Below a mannequin's moving belly panel, the elastic skin needs a fixed surface in front, so that it doesn't fall in above the legs.

Heights are from the thigh hem, depth from the body's axis. You mount on the front edge of the pelvis plate: a flat edge 8 mm thick, centred at a height of 150 mm and 62 mm in front of the axis, with two M4 threads 12.5 mm left and right of the middle. From 40 to 90 mm out on each side, the same edge stands further forward, 73 mm in front of the axis.

The body surface is supplied. It lies 80 mm in front of the axis here, and the panel stays 3.7 mm beneath it. The belly panel's lower edge is at 205 mm and slides forward; the legs part at 120 mm. The thigh panels below end at 132 mm at most. Hip panels at both sides slide outward; seen from the axis, their front edges lie 24 to 26° forward of straight sideways.

The skin presses with up to 30 N. A fitter's flat hand adds 50 N, and the surface may give 5 mm at most. Access is from the front only. Yearly need: 100.

A single narrow edge has to hold a wide panel, so stiffness governs. The panel runs from 140 to 197 mm in height, which leaves 8 mm to the belly panel, and at the top it reaches more than 120 mm to each side.

Its wall is about 3.6 mm at the far corners and swells inward to 7 mm at the middle boss. A hand on the upper edge acts 43 mm above the plate, and the skin's pressure, spread over the panel, about 16 mm above it: 50 N x 43 mm + 30 N x 16 mm = 2.6 N m. The screws sit 4 mm below the plate's top edge, so together they pull with about 660 N. With a hand at one end, the outer screw there may take most of it: about 22 MPa under its head, half of what PA12 bears. Each clamps 3 mm of nylon under its head. How far the corners give should be tested.

The middle boss alone wouldn't do. A hand centred 90 mm to one side would bend the wall, 57 mm high and on average 6 mm thick, over the 71 mm beyond that boss. With 1700 MPa for PA12 that is 50 N x 71³ / (3 x 1700 x 1026) = 3.4 mm under the hand, and the slope there makes it about 6 mm at the corner, before the twist and the skin's pressure are counted. That would miss the 5 mm by at least 1 mm. So the panel has two more bosses, 80 mm left and right of the middle, each with an M4 screw into the plate's edge there. The pelvis plate's designer is asked for the two M4 threads to match, 9 mm deep at a height of 150 mm.

The hand then presses beside a screw, and mostly bends the wall from the side boss up to the upper edge, over 41 mm. With a strip 40 mm wide and 4.6 mm thick at work, that is 50 N x 41³ / (3 x 1700 x 324) = 2.1 mm. The boss's tilt on the plate adds about 1 mm, and the overhang to the corner and the skin's pressure about 0.7 mm. That makes about 4 mm at the corner, within the 5 mm, which the test has to confirm.

The middle boss is 37 mm wide and 12 high, a little more than the plate's edge. The side bosses are 12 mm square and begin 11 mm further forward, where the edge stands 73 mm in front of the axis. Bores of 8.4 mm let the screws in from the front. A curved one-off shape with a varying wall, 100 a year, is work for powder printing in PA12, with no mould to pay for.

The model, in CadQuery:

```python
"""Crotch support."""

import math
import cadquery as cq

FIGURE = [  # height, half width, depth in front, depth behind, fullness of the section
    (0, 177, 86, 88, 2.5), (60, 178, 90, 94, 2.5), (120, 179, 92, 106, 2.5), (160, 180, 92, 124, 2.5), (210, 174, 97, 130, 2.5),
    (272, 164, 100, 112, 2.4)]
CROTCH, CROTCH_R, THIGH_ROUND = 120, 12, 78
COVER_T, SKIN_T, SKIN_PLAY = 1, 2.5, 0.2  # the skin is of Shore 00-30: with the cover it presses up to 30 N on a shell
SHELL_DEPTH = COVER_T + SKIN_T + SKIN_PLAY
PELVIS_TOP, PELVIS_T = 154, 8  # top and thickness of the plate
PELVIS_FRONT, PELVIS_SIDE_FRONT = -62, -73  # the plate's front edge in the middle and at the side bosses
SEAT_SCREW = 12.5
CROTCH_EDGES = (140, -140, -40), (197, -152, -28)  # height and two angles of the lower edge; the same of the upper edge
CROTCH_T = 3.2
CROTCH_SIDE = 80  # its side bosses, left and right of the middle: they keep a hand near one end from bending it too far
SLIM_BOSS_W = 12
BOSS_RIM = 6
BOSS_GRIP = 3
BOSS_BORE = 8.4
SHELL_ROOT_T = 7
SHELL_TAPER = 90
CLEAR_M4 = 4.5


def figure(h):
    """Half width, front depth, back depth and fullness at a height, on curves that never overshoot the rows."""
    k = min(max(sum(r[0] <= h for r in FIGURE) - 1, 0), len(FIGURE) - 2)
    rate = lambda j, i: (FIGURE[j + 1][i] - FIGURE[j][i]) / (FIGURE[j + 1][0] - FIGURE[j][0])

    def slope(j, i):
        p, q = rate(max(j - 1, 0), i), rate(min(j, len(FIGURE) - 2), i)
        return 2 * p * q / (p + q) if p * q > 0 else 0

    a, b = FIGURE[k], FIGURE[k + 1]
    t, step = (h - a[0]) / (b[0] - a[0]), b[0] - a[0]
    return [(1 + 2 * t) * (1 - t) ** 2 * a[i] + t * (1 - t) ** 2 * step * slope(k, i) + t * t * (3 - 2 * t) * b[i] + t * t * (t - 1) * step * slope(k + 1, i) for i in (1, 2, 3, 4)]


def arch(x, h):
    """Distance from the arch between the thighs, seen from the front."""
    return math.hypot(x, h - (CROTCH - CROTCH_R)) - CROTCH_R


def reach(x, h):
    """The body's depth in front at x and h, raised to the section's fullness."""
    half_width, front, _, n = figure(h)
    return front ** n * (1 - max(1 - arch(x, h) / THIGH_ROUND, 0) ** n) * (1 - abs(x / half_width) ** n)


def outside(p):
    return abs(p[1]) ** figure(p[2])[3] - reach(p[0], p[2])


def sunk(p, depth):
    """The point that lies so deep under a point of the body's surface."""
    e = 0.05
    rise = [outside([v + e * (i == k) for i, v in enumerate(p)]) - outside([v - e * (i == k) for i, v in enumerate(p)]) for k in range(3)]
    return cq.Vector(*p) - cq.Vector(*rise).normalized() * depth


def spread(points, count):
    """So many places along a line of points, evenly apart, as fractions of its list."""
    run = [0]
    for a, b in zip(points, points[1:]):
        run.append(run[-1] + math.dist(a, b))
    places = []
    for k in range(count + 1):
        s = run[-1] * k / count
        i = min(sum(r <= s for r in run), len(run) - 1) - 1
        places.append((i + (s - run[i]) / (run[i + 1] - run[i])) / (len(run) - 1))
    return places


def on_body(angle, h):
    """Where a level ray from the body's inside meets its surface."""
    near, far, (u, v) = 0, 200, (math.cos(math.radians(angle)), math.sin(math.radians(angle)))
    for _ in range(24):
        r = (near + far) / 2
        near, far = (near, r) if outside((r * u, r * v, h)) > 0 else (r, far)
    return near * u, near * v, h


def shell_points(low, high, count=18):
    """Rows of points on the body between a shell's lower and upper edge, drawn in at its corners."""
    def point(u, f):
        h, first, last = (a + (b - a) * f for a, b in zip(low, high))
        return on_body(first + (last - first) * u, h)

    def lookup(table, t):
        k = min(int(t * count), count - 1)
        return table[k] + (table[k + 1] - table[k]) * (t * count - k)

    ups, overs = spread([point(0.5, k / 60) for k in range(61)], count), spread([point(k / 60, 0.5) for k in range(61)], count)
    steps = [2 * k / count - 1 for k in range(count + 1)]
    draw_in = lambda u, v: 1 - 0.06 * (u * v) ** 4
    return [[point(lookup(overs, (u * draw_in(u, v) + 1) / 2), lookup(ups, (v * draw_in(u, v) + 1) / 2)) for u in steps] for v in steps]


def patch(rows):
    """A smooth face through rows of points."""
    wires = [cq.Wire.assembleEdges([cq.Edge.makeSpline(row, parameters=[float(k) for k in range(len(row))])]) for row in rows]
    return cq.Solid.makeLoft(wires).Faces()[0]


def wall(outer, inner):
    """The solid between two faces."""
    sides = [cq.Face.makeRuledSurface(a, b) for a, b in zip(outer.Edges(), inner.Edges())]
    return cq.Solid.makeSolid(cq.Shell.makeShell([outer, inner, *sides])).fix()


# A panel under the skin. It thickens inward toward a boss, which reaches in to its seat and takes two M4 screws from outside.
# At each side seat, a smaller boss takes one more.
seat_h = PELVIS_TOP - PELVIS_T / 2
points = shell_points(*CROTCH_EDGES)
over_boss = min((p for row in points for p in row), key=lambda p: math.hypot(p[0], p[2] - seat_h))


def swell(p):
    return (SHELL_ROOT_T - CROTCH_T) * math.exp(-(math.dist(p, over_boss) / SHELL_TAPER) ** 2)


outer = patch([[sunk(p, SHELL_DEPTH) for p in row] for row in points])
middle = patch([[sunk(p, SHELL_DEPTH + CROTCH_T / 2) for p in row] for row in points])
inner = patch([[sunk(p, SHELL_DEPTH + CROTCH_T + swell(p)) for p in row] for row in points])
panel = cq.Workplane(obj=wall(outer, inner))

# bosses, from their seats out to the middle of the panel
for x, y, length in [
    (0, PELVIS_FRONT, 2 * (SEAT_SCREW + BOSS_RIM)),
    (-CROTCH_SIDE, PELVIS_SIDE_FRONT, 2 * BOSS_RIM),
    (CROTCH_SIDE, PELVIS_SIDE_FRONT, 2 * BOSS_RIM),
]:
    post = cq.Workplane("XZ", origin=(x, y, seat_h)).rect(length, SLIM_BOSS_W).extrude(90).edges("|Y").fillet(4)
    boss = max(post.val().split(middle).Solids(), key=lambda s: s.Center().y)
    panel = panel.union(cq.Workplane(obj=boss))

# screw holes, with bores for the heads from outside
for x, y in [
    (-SEAT_SCREW, PELVIS_FRONT),
    (SEAT_SCREW, PELVIS_FRONT),
    (-CROTCH_SIDE, PELVIS_SIDE_FRONT),
    (CROTCH_SIDE, PELVIS_SIDE_FRONT),
]:
    hole = cq.Workplane("XZ", origin=(x, y, seat_h)).circle(CLEAR_M4 / 2).extrude(BOSS_GRIP)
    bore = cq.Workplane("XZ", origin=(x, y - BOSS_GRIP, seat_h)).circle(BOSS_BORE / 2).extrude(90)
    panel = panel.cut(hole).cut(bore)

result = panel
```
